In each arm of a toy quadcopter one piece must hold a geared rotor drive in line, in damp and heat, against 0.3 N of lift and 1 N between the gear teeth; 200,000 are needed a year. Measured from the rotor axis and up from the lower shell's seat, in mm, it holds two bushes, 2.5 across and 2 long, with outer faces at -4.3 and +16.4, and a motor 7 across and 16 long, 9.6 inboard, with its shaft-end face at -3.9. The motor goes in from above with its pinion, 4.1 across, already on; the gear that it drives, 16.3 across, turns under the piece with its rim's top at -5.7. The upper shell bears on it at +1.5, radius 10, at ±25 and ±120 degrees from outboard, lets it through a hole 11.3 across above +9, and takes a 1.4 screw 15.1 inboard under a face at +12.5, over a 1.5 pin that rises 2 from the lower shell; a blade guard lands at +8.3, radius 7.7, with a 1.4 screw outboard and 1.5 pegs, 3 long, at ±103 degrees.

Gear centres matter most, so bushes and motor sit in one moulding, which the shells locate and clamp. PA6 is tough enough for thin press-fit walls.

A central tube takes the bushes in 2.45 mm seats, a 0.05 mm press. Four thin ribs tie it to a surrounding cup, which is stiffer than a bare tube and lighter than a solid column. The cup is 10.6 mm across at its top and clears the 11.3 mm hole.

The motor's sleeve is about 0.7 mm thick at its lower end. Its first 3 mm are straight and 0.09 mm tight. Above that it has mould draft, so three crush ribs, 6.8 mm across, carry the grip on. They spring the sleeve out of round and keep hold when damp and heat widen the nylon.

The 1.5 mm deck is cut away to a narrow ring where the shells clamp it. Three bosses carry the guard. One column takes the upper screw from above and the locating pin from below.

CAD program (CadQuery, mm):

```python
"""Motor frame. The origin is on the rotor axis, x runs outboard, and the lower shell's seat is at z = 39.5 (DECK)."""

import math
import cadquery as cq

DRAFT = 0.6
LEAD_IN = 0.3
SCREW_D = 1.4
SHORT = 4
PILOT = 1.1
BOSS = 3
TOWER_U = -15.1
TOWER_SEAT = 53
TOWER_TOP = 54
MODULE = 0.3
PINION_TEETH = 11
GEAR_TEETH = 53
MOTOR_U = -MODULE * (PINION_TEETH + GEAR_TEETH) / 2
MOTOR_D = 7
MOTOR_Z = 35.6
BUSH_BORE, BUSH_D, BUSH_L, BUSH_PROUD = 1.5, 2.5, 2, 0.2
PRESS = 0.05
MOTOR_PRESS, CRUSH = 0.09, 0.2  # damp and heat widen the nylon sleeve by 0.08; the three ribs spring it out of round, and keep their grip
DECK, DECK_T, RING_R = 39.5, 1.5, 10.15
TUBE_D, TUBE_BOTTOM, TUBE_TOP = 3.7, 35.4, 55.7
CUP_R, CUP_TOP, FRAME_WALL = 5.3, 52.3, 0.62
SLEEVE_TOP, MOTOR_GRIP, PIN_D, FRAME_DRAFT = 44.5, 3, 1.5, 1
EYE_R, EYE_ANGLE, COLUMN_TOP = 7.7, 103, 47.8


def post(d, z0, z1, draft=DRAFT):
    """A round boss or core pin that is d across at z1 and widens toward z0."""
    grow = abs(z1 - z0) * math.tan(math.radians(draft))
    (low, r_low), (high, r_high) = sorted([(z0, d / 2 + grow), (z1, d / 2)])
    return turned((0, low), (r_low, low), (r_high, high), (0, high))


def funnel(d, z, way):
    """The lead-in of a bore whose mouth at z looks up (1) or down (-1)."""
    return post(d - 0.2, z, z - way * (LEAD_IN + 0.1), 45)


def rib(x0, x1, y0, y1, z0, z1, draft=DRAFT):
    """A rib or block with these sides at z1, which widens toward z0."""
    grow = abs(z1 - z0) * math.tan(math.radians(draft))
    return (
        cq.Workplane("XY", origin=((x0 + x1) / 2, (y0 + y1) / 2, z0))
        .rect(x1 - x0 + 2 * grow, y1 - y0 + 2 * grow)
        .workplane(offset=z1 - z0)
        .rect(x1 - x0, y1 - y0)
        .loft(ruled=True)
    )


def block(x0, x1, y0, y1, z0, z1):
    return cq.Workplane("XY", origin=(x0, y0, z0)).box(x1 - x0, y1 - y0, z1 - z0, centered=False)


def turned(*points):
    """A solid of revolution about z, from its corners (r, z)."""
    return cq.Workplane("XZ").polyline(points).close().revolve(360, (0, 0, 0), (0, 1, 0))


def spun(part, angle):
    """The part, turned about the z axis."""
    return part.rotate((0, 0, 0), (0, 0, 1), angle)


sleeve = MOTOR_D / 2 + FRAME_WALL
eye = (EYE_R, 0, 0)
motor = (MOTOR_U, 0, 0)
tower = (TOWER_U, 0, 0)

frame = (
    post(2 * RING_R, DECK, DECK + DECK_T, 0)
    .union(post(2 * CUP_R, DECK, CUP_TOP))
    .cut(post(2 * (CUP_R - FRAME_WALL - 0.13), CUP_TOP + 0.1, DECK - 0.1))
    .cut(turned((CUP_R + 0.3, DECK), (RING_R - 0.85, DECK), (RING_R - 0.75, 42), (CUP_R + 0.2, 42)))
    .union(turned((0, TUBE_BOTTOM), (TUBE_D / 2 + 0.14, TUBE_BOTTOM), (TUBE_D / 2 + 0.22, DECK), (TUBE_D / 2, TUBE_TOP), (0, TUBE_TOP)))
)
for a in (0, EYE_ANGLE, 180, -EYE_ANGLE):
    frame = frame.union(spun(rib(1, CUP_R - 0.4, -FRAME_WALL / 2, FRAME_WALL / 2, DECK, CUP_TOP - 0.5, 0.7), a))

column = (
    post(BOSS - 0.1, DECK, COLUMN_TOP, FRAME_DRAFT)
    .union(rib(CUP_R - EYE_R - 0.3, 0, -0.4, 0.4, DECK, COLUMN_TOP - 1, FRAME_DRAFT))
    .union(block(0, RING_R - EYE_R - 0.3, -1, 1, DECK, DECK + DECK_T))
    .translate(eye)
)
for a in (0, EYE_ANGLE, -EYE_ANGLE):
    frame = frame.union(spun(column, a))

frame = (
    frame
    .union(turned((0, MOTOR_Z - 0.8), (sleeve, MOTOR_Z - 0.8), (sleeve + 0.18, DECK), (sleeve + 0.09, SLEEVE_TOP), (0, SLEEVE_TOP)).translate(motor))
    .union(rib(-CUP_R - 1.2, 0.55 - CUP_R, -2.2, 2.2, DECK, SLEEVE_TOP, FRAME_DRAFT))
    .union(post(2 * SCREW_D, DECK, TOWER_SEAT - 1, FRAME_DRAFT).translate(tower))
    .union(rib(0, 2.5, -1.1, 1.1, DECK, SLEEVE_TOP, FRAME_DRAFT).translate(tower))
    .cut(post(PILOT, TOWER_SEAT, DECK, 0).translate(tower))
    .cut(post(PIN_D + 0.1, DECK - 0.01, TOWER_SEAT - SHORT - 2).translate(tower))
    .cut(funnel(PIN_D + 0.1, DECK, -1).translate(tower))
    .cut(post(MOTOR_D - MOTOR_PRESS, MOTOR_Z, MOTOR_Z + MOTOR_GRIP, 0).translate(motor))
    .cut(post(MOTOR_D - MOTOR_PRESS, TOWER_TOP, MOTOR_Z + MOTOR_GRIP, FRAME_DRAFT).translate(motor))
    .cut(post(4.6, MOTOR_Z - 2, MOTOR_Z + 1, 0).translate(motor))
)
for a in (60, 180, 300):  # crush ribs carry the grip on up the drafted sleeve
    crush_rib = block((MOTOR_D - CRUSH) / 2, MOTOR_D / 2 + 0.3, -0.4, 0.4, MOTOR_Z + MOTOR_GRIP + 2, SLEEVE_TOP - 0.5)
    frame = frame.union(spun(crush_rib, a).translate(motor))

frame = frame.cut(turned((0, TUBE_BOTTOM), (BUSH_BORE / 2 + 0.2, TUBE_BOTTOM), (BUSH_BORE / 2 + 0.12, DECK), (BUSH_BORE / 2 + 0.34, TUBE_TOP), (0, TUBE_TOP)))
for z, way in ((TUBE_BOTTOM, 1), (TUBE_TOP, -1)):
    frame = frame.cut(post(BUSH_D - PRESS, z, z + way * (BUSH_L - BUSH_PROUD), 0))

frame = (
    frame
    .cut(post(PILOT, DECK - 1, COLUMN_TOP + 1, 0).translate(eye))
    .cut(funnel(PILOT - 0.2, COLUMN_TOP, 1).translate(eye))
)
for a in (EYE_ANGLE, -EYE_ANGLE):
    frame = (
        frame
        .cut(spun(post(PIN_D + 0.02, COLUMN_TOP + 1, DECK - 1, 0.7).translate(eye), a))
        .cut(spun(funnel(PIN_D, COLUMN_TOP, 1).translate(eye), a))
    )

result = frame
```
